A serving robot's display head stands on two square steel posts, each welded into the top of a hollow upright. The post is 22 mm square with 2 mm corner radii, and lies against the upright's inner sheet. Between it and the outer sheet, 1.5 mm thick, there is a gap of 5 mm. Fill that gap, so that both sheets carry the head.

Heights are from the floor: the post starts at 1,048 mm and the sheets end at 1,118 mm, where they are 36 mm wide and centred within 1 mm of the post. A push on the screen puts 40 N on each post at 1,274 mm, from any side. The joint is closed in and coated with the upright. We need 120 a year.

The gap sets one dimension, 5 mm; the rest is free. A piece of 5 x 15 mm S235 flat bar, sawn to 66 mm, fills it with no other work, and welds to both the post and the outer sheet.

Its 15 mm width lies on the flat of the post, which is 18 mm between the corner radii, and leaves a step on each side for the weld. The length takes up nearly all the overlap, from 1,050 to 1,116 mm, since a longer joint lowers the forces in it. The push makes 40 N x 191 mm = 7.6 N m about the middle of the joint, at 1,083 mm. Taken as a couple over two thirds of the length, 44 mm, that is about 174 N. Half the push adds 20 N at the upper end, which makes 194 N there, and that is small for such a weld.

The model, in FreeCAD:

```python
"""Neck packer. Welded between the neck and the outer plate, so that both plates carry the head. Its lower end is at z = 0, which is 1,050 mm above the floor."""

import FreeCAD as App
import Part
from FreeCAD import Vector

SKIN = 1.5
HALF_WIDTH = 250
INNER_X = 220
UPRIGHT = HALF_WIDTH - INNER_X
NECK = 22
PACKER = (UPRIGHT - 2 * SKIN - NECK, 15)
PACKER_L = 66

packer = Part.makeBox(*PACKER, PACKER_L, Vector(-PACKER[0] / 2, -PACKER[1] / 2, 0))

result = packer
Part.show(result)
```
